- Carries a tracked vehicle's power electronics as one unit that can be lifted out. 60 a year.
- Datum: the tray's centre, x along the vehicle, y across, in mm.
- It rests on two rails at y ±345, with M6 threads at x ±150.
- It comes out through a deck opening 370 along x and 950 along y.
- Units, 5.6 kg in all, stand on top with M5 screws from below:
  - two inverters: x ±95, y ±165 and ±285
  - contactor: x 56 and 124, y -50
  - fuses: x 53 and 127, y 45
  - two bus bars and a chopper: x -60, 10 and -120, each at y ±70
- Shocks of 4 g, inside a closed hull. Low mass.

The units hang between rails 690 mm apart. A flat 1.5 mm sheet would sag by some 36 mm under their weight alone, so the stiffness has to come from shape.

Folding up both long edges by 28 mm makes a shallow channel. Its second moment is about 18,000 mm⁴, against 93 for the flat sheet, and the sag falls to 0.2 mm. At 4 g the units weigh 220 N and bend it with 19 N m, or 27 MPa at the lips' edges.

5052-H32 folds well at an inside radius of 2.5 mm and needs no paint in a closed hull. The laser cuts the outline and all holes flat, and two bends finish the piece.

The tray is 330 mm wide, which leaves 20 mm on each side in the opening, and 750 mm long, so it covers both rails. Four 7 mm holes take the M6 screws, and eighteen of 5.5 mm the units'.

The model, in FreeCAD:

```python
"""Power tray."""

import math

import FreeCAD as App
import Part
from FreeCAD import Vector

TRAY_W, TRAY_L, TRAY_T, TRAY_LIP, TRAY_BEND = 330, 750, 1.5, 28, 2.5
TRAY_RAIL_Y, TRAY_SCREW_X = 345, 150
TRAY_SCREWS = [(x, y) for x in (-TRAY_SCREW_X, TRAY_SCREW_X) for y in (-TRAY_RAIL_Y, TRAY_RAIL_Y)]
UNITS = {
    "Inverter": [(x, y) for x in (-95, 95) for y in (-60, 60)],
    "Contactor": [(-34, 0), (34, 0)],
    "Bus bar": [(-70, 0), (70, 0)],
    "Brake chopper": [(-70, 0), (70, 0)],
    "Branch fuses": [(-37, 0), (37, 0)],
}
CARRIED = [("Inverter", 0, -225, 0), ("Inverter", 0, 225, 0), ("Contactor", 90, -50, 0), ("Bus bar", -60, 0, 90), ("Bus bar", 10, 0, 90), ("Branch fuses", 90, 45, 0),
           ("Brake chopper", -120, 0, 90)]


def drilled(holes, thickness):
    """Round holes (x, y, d) as cylinders through the floor."""
    return [Part.makeCylinder(d / 2, thickness + 2, Vector(x, y, -1)) for x, y, d in holes]


def unit_holes():
    """Screw holes for the units that the sheet carries."""
    holes = []
    for name, x, y, turn in CARRIED:
        rotation = App.Rotation(Vector(0, 0, 1), turn)
        spots = [rotation.multVec(Vector(px, py, 0)) for px, py in UNITS[name]]
        holes += [(x + spot.x, y + spot.y, 5.5) for spot in spots]
    return holes


def channel(width, height, thickness):
    """A folded section that stands on z = 0 and is open at the top: a plain U."""
    bend_z = TRAY_BEND + thickness
    bend_x = width / 2 - bend_z

    def side_points(side, radius):
        """Top of the wall, then start, middle and end of the bend."""
        diagonal = radius * math.sqrt(0.5)
        return (
            Vector(side * (bend_x + radius), 0, height),
            Vector(side * (bend_x + radius), 0, bend_z),
            Vector(side * (bend_x + diagonal), 0, bend_z - diagonal),
            Vector(side * bend_x, 0, bend_z - radius),
        )

    a, b, c, d = side_points(-1, TRAY_BEND + thickness)
    h, g, f, e = side_points(1, TRAY_BEND + thickness)
    i, j, k, l = side_points(1, TRAY_BEND)
    p, o, n, m = side_points(-1, TRAY_BEND)
    outline = [
        Part.LineSegment(a, b),
        Part.Arc(b, c, d),
        Part.LineSegment(d, e),
        Part.Arc(e, f, g),
        Part.LineSegment(g, h),
        Part.LineSegment(h, i),
        Part.LineSegment(i, j),
        Part.Arc(j, k, l),
        Part.LineSegment(l, m),
        Part.Arc(m, n, o),
        Part.LineSegment(o, p),
        Part.LineSegment(p, a),
    ]
    return Part.Face(Part.Wire([curve.toShape() for curve in outline]))


section = channel(TRAY_W, TRAY_LIP, TRAY_T)
sheet = section.translated(Vector(0, -TRAY_L / 2, 0)).extrude(Vector(0, TRAY_L, 0))
sheet = sheet.cut(drilled([*unit_holes(), *[(*at, 7) for at in TRAY_SCREWS]], TRAY_T))

result = sheet
Part.show(result)
```
